On the bench, a loaded instrument caddy of 104 N needs something to stand on. It bolts under a flat plate; take the plate's underside as zero height and the middle of the four M3 tapped holes as the origin. The holes are at x = ±107, y = ±75.5 mm, and the screws go in from below.

Things hang under the plate. A front clamp, 66 mm wide and 8 mm deep, moves between x = 89 and 117 on the centre line. A right-hand clamp, also 8 mm deep, moves between y = 61 and 91.5. Both are worked with a key from outside. An air duct behind the plate reaches 13.5 mm down. None of these may touch the bench. Below the plate 37 mm is free when the caddy is in its machine. Expect knocks and ethanol wipes. 600 a year.

The duct hangs lowest, at 13.5 mm, so a height of 20 mm keeps it 6.5 mm off the bench and stays well inside the 37 mm. A shallow channel does this in one piece: a floor of 201 x 172 mm, two walls, and flanges turned outwards to the screw holes. The sides stay open, so the right-hand clamp and its key have free access.

The front wall would cut through the other clamp. It has a notch 72 mm wide, which leaves 3 mm on each side of the clamp and 1 mm below it.

It is laser cut and folded from 2 mm S235 steel and powder coated. The sheet weighs about 0.7 kg, but it sits low and stands knocks. The screw holes end only about 3 mm from the bends and would pull oval in folding, so they are drilled afterwards.

The part in OpenSCAD (millimetres):

```openscad
// Foot. z = 0 is the bench; the plate's underside is at z = FOOT_H.

$fn = 96;

FOOT_H = 20;
M3_CLEAR = 3.4;
CORNER_R = 2;
STEEL_T = 2;  // one gauge up from 1.5 to bear a knock
STEEL_R = 1.6;
HALF_S = STEEL_T / 2;
FOOT_L = 201;
FOOT_W = 172;
FOOT_FLANGE = 11.5;
FOOT_NOTCH_W = 72;
FOOT_NOTCH_Z = 11;
FOOT_HOLES = [for (sx = [-1, 1], sy = [-1, 1]) [sx * 107, sy * 75.5]];
FOOT_SIDE = [
    [FOOT_L / 2 - HALF_S, HALF_S],
    [FOOT_L / 2 - HALF_S, FOOT_H - HALF_S],
    [FOOT_L / 2 + FOOT_FLANGE, FOOT_H - HALF_S]
];
FOOT_LINE = concat([for (i = [2:-1:0]) [-FOOT_SIDE[i].x, FOOT_SIDE[i].y]], FOOT_SIDE);
eps = 0.01;

function unit(v) = v / norm(v);
function left(v) = [-v.y, v.x];
function turn(v, a) = [v.x * cos(a) - v.y * sin(a), v.x * sin(a) + v.y * cos(a)];

// Arc around corner p of the line a-p-b, shifted to the left by shift.
function bend(a, p, b, r, shift) =
    let (
        u = unit(p - a),
        v = unit(b - p),
        angle = atan2(cross(u, v), u * v),
        s = sign(angle),
        centre = p - u * r * tan(abs(angle) / 2) + left(u) * s * r,
        steps = $fn / 4
    )
    [for (i = [0:steps]) centre - turn(left(u), angle * i / steps) * s * (r - s * shift)];

// One side of the strip, from the start of the line to its end.
function side(line, r, shift) =
    let (n = len(line))
    concat(
        [line[0] + left(unit(line[1] - line[0])) * shift],
        [for (i = [1:n - 2]) each bend(line[i - 1], line[i], line[i + 1], r, shift)],
        [line[n - 1] + left(unit(line[n - 1] - line[n - 2])) * shift]
    );

// A strip of sheet, bent along its middle line in the xz plane.
module folded(line, width, thickness, radius) {
    r = radius + thickness / 2;
    right_side = side(line, r, -thickness / 2);
    left_side = side(line, r, thickness / 2);
    rotate([90, 0, 0])
        linear_extrude(width, center = true)
            polygon(concat(right_side, [for (i = [len(left_side) - 1:-1:0]) left_side[i]]));
}

// What a rounded corner at the origin takes away, with the part towards -x and -y.
module corner_cut(r, h) {
    translate([-r, -r, 0])
        linear_extrude(h)
            difference() {
                square(r + eps);
                circle(r);
            }
}

module foot() {
    difference() {
        folded(FOOT_LINE, FOOT_W, STEEL_T, STEEL_R);

        for (mx = [0, 1], my = [0, 1])
            mirror([mx, 0, 0]) mirror([0, my, 0])
                translate([FOOT_L / 2 + FOOT_FLANGE, FOOT_W / 2, -eps])
                    corner_cut(CORNER_R, FOOT_H + 2 * eps);

        // room for the front clamp
        translate([0, 0, FOOT_NOTCH_Z])
            rotate([90, 0, 90])
                linear_extrude(FOOT_L)
                    offset(r = CORNER_R) offset(delta = -CORNER_R)
                        translate([-FOOT_NOTCH_W / 2, 0])
                            square([FOOT_NOTCH_W, FOOT_H]);

        for (p = FOOT_HOLES)
            translate([p.x, p.y, -eps])
                cylinder(h = FOOT_H + 2 * eps, r = M3_CLEAR / 2);
    }
}

foot();
```
